- Closes one end of a hand winch's rope drum, keeps the rope on, and lets the rope's end out to a clamp on the outer face.
- Barrel: 304 tube, 50 mm outside and 30 mm inside, square end against the flange. A 304 hub tube of 22 mm passes through on the same axis. Both are joined to the flange for good.
- Rope: 4 or 5 mm wire, piled up to 100 mm across.
- Clamp: 37 x 19 mm, held by one M5 screw 35 mm from the axis.
- Room: the frame wall is 14 mm beyond the barrel's end. A 17 mm shaft runs parallel, 84 mm from the axis.
- Load: the rope's end pulls 0.65 kN at the clamp; the piled rope pushes sideways.
- Salt spray and hosing. 6,000 a year.

The flange is welded to 304 tubes, so it is 304 too: 2 mm sheet, blanked, flared in a press, then pierced, so that forming can't distort the holes.

At 135 mm across it stands 17 mm above the piled rope and still passes the parallel shaft by 8 mm. From 61 mm radius the rim flares outward at 40°. This stiffens the thin sheet and gives the rope a slope instead of an edge to rub on. The rim reaches 7 mm from the barrel's end, which leaves 7 mm to the wall.

The hub hole is 22.2 mm, a slip fit for welding. The rope leaves through a 15 mm hole centred 36 mm from the axis. Its inner edge is at 28.5 mm, just outside the barrel, so a first-layer rope bends out directly. The clamp's 5.5 mm hole lies 46° further round, 28 mm away.

CAD program (CadQuery, mm):

```python
"""Drum flange."""

from math import cos, radians, sin, tan
import cadquery as cq


def polar(r, angle, about=(0, 0)):
    return about[0] + r * cos(radians(angle)), about[1] + r * sin(radians(angle))


FLANGE_D, FLANGE_T, FLARE_R, FLARE, FLARE_H, FLARE_BEND = 135, 2, 61, 40, 7, 4
ROPE_HOLE_D = 15
ROPE_HOLE = polar(36, 147)
CLAMP_AT = polar(35, 101)
M5_HOLE = 5.5
HUB_HOLE = 22.2


def flange_section():
    """The section of a formed sheet, trimmed to the flange's diameter and height."""
    outer_bend = FLARE_BEND + FLANGE_T
    middle_bend = FLARE_BEND + FLANGE_T / 2
    centre = (FLARE_R - middle_bend * tan(radians(FLARE / 2)), outer_bend)
    slope = tan(radians(FLARE))

    under = polar(outer_bend, FLARE - 90, centre)
    over = polar(FLARE_BEND, FLARE - 90, centre)
    rim_r = FLANGE_D / 2

    return (
        cq.Workplane("XZ")
        .moveTo(0, 0)
        .lineTo(centre[0], 0)
        .threePointArc(polar(outer_bend, FLARE / 2 - 90, centre), under)
        .lineTo(rim_r, under[1] + (rim_r - under[0]) * slope)
        .lineTo(rim_r, FLARE_H)
        .lineTo(over[0] + (FLARE_H - over[1]) / slope, FLARE_H)
        .lineTo(*over)
        .threePointArc(polar(FLARE_BEND, FLARE / 2 - 90, centre), (centre[0], FLANGE_T))
        .lineTo(0, FLANGE_T)
        .close()
    )


flange = flange_section().revolve(360, (0, 0), (0, 1))
for place, d in (((0, 0), HUB_HOLE), (ROPE_HOLE, ROPE_HOLE_D), (CLAMP_AT, M5_HOLE)):
    flange = flange.cut(cq.Workplane("XY").moveTo(*place).circle(d / 2).extrude(FLARE_H, both=True))

result = flange
```
